The plate closes the rear of a joint's motor housing, 156 mm outside and 116 mm in the bore, with six M4 threads on a 140 mm circle from 30° on. It holds the rotor's rear ball bearing, 60 x 78 x 10 mm, which reaches from 7 mm behind the housing's rear face to 3 mm inside it and must slide 0.5 mm forward, since the reducer fixes the rotor endways; the motor's coils begin 8.5 mm inside. On its back, at 48 mm radius, sit a 5 N m brake's three ears (0°, 120°, 240°) and three board posts (60°, 180°, 300°), and at 73 mm, beside the posts, a cap's screws, all M3; cables need a 10 mm hole at 70 mm radius and 0°, and an 8 mm one at 47.5 mm and 225°. Yearly need: 120.

The plate must keep the bearing true to the housing and carry brake, board and cap. I turn it from 6061-T6 bar and drill it.

A pilot of 115.96 mm centres it in the housing. It enters 4.5 mm and stays 4 mm off the coils. The flange is 7 mm thick, so its back lies level with the bearing's rear face.

The bearing's seat is 78.02 mm, a sliding fit, and 10.5 mm deep, which gives the 0.5 mm of travel. A lip 1 mm thick, bored to 74 mm, ends it in front.

The six M3 threads for ears and posts run through the full 11.5 mm, where pilot and flange lie together. The brake's 5 N m puts only 5 / 0.048 / 3 = 35 N on each ear's screw. The three threads for the cap lie outside the pilot and run through the 7 mm flange. Both cable holes go straight through.

The model, in CadQuery:

```python
"""Large bearing plate.

z runs forward from the reducer's seat, so the housing's rear face lies at z = -84. Seen from the front, angles run counter-clockwise from x.
"""

import cadquery as cq

SLIP = 0.04
motor_od = 115
bearing_od, bearing_width = 78, 10
head, rear = 156, -84
plate_t, rear_pcd, way_r, way_d, lead_r, lead_d = 7, 140, 70, 10, 47.5, 8
post_r = 48
FLOAT = 0.5  # the reducer locates the rotor, so the rear bearing may slide so far forward in its seat
LEAD_ANGLE = -135
plate_z = rear - plate_t
column_r = head / 2 - 5
CLEARANCE = {3: 3.4, 4: 4.5, 5: 5.5, 6: 6.6, 8: 9, 10: 11, 12: 13.5}

pilot = (motor_od + 1 - SLIP) / 2
bore = bearing_od / 2 + 0.01
lip = bearing_od / 2 - 2
seat = plate_z + bearing_width
top = seat + 1.5
deep = bearing_width + 1.5

plate = (
    cq.Workplane("XZ")
    .polyline([
        (bore + 0.5, plate_z),
        (head / 2 - 0.3, plate_z),
        (head / 2, plate_z + 0.3),
        (head / 2, rear - 0.3),
        (head / 2 - 0.3, rear),
        (pilot, rear),
        (pilot, top - 0.5),
        (pilot - 0.5, top),
        (lip, top),
        (lip, seat + FLOAT),
        (bore, seat + FLOAT),
        (bore, plate_z + 0.5),
    ])
    .close()
    .revolve(360, (0, 0, 0), (0, 1, 0))
)

back = cq.Workplane("XY", origin=(0, 0, plate_z))
screw_holes = back.polarArray(rear_pcd / 2, 30, 360, 6).circle(CLEARANCE[4] / 2).extrude(deep)
post_holes = back.polarArray(post_r, 0, 360, 6).circle(3 / 2).extrude(deep)
column_holes = back.polarArray(column_r, 60, 360, 3).circle(3 / 2).extrude(deep)
way = back.pushPoints([(way_r, 0)]).circle(way_d / 2).extrude(deep)
lead = back.polarArray(lead_r, LEAD_ANGLE, 360, 1).circle(lead_d / 2).extrude(deep)

result = plate.cut(screw_holes).cut(post_holes).cut(column_holes).cut(way).cut(lead)
```
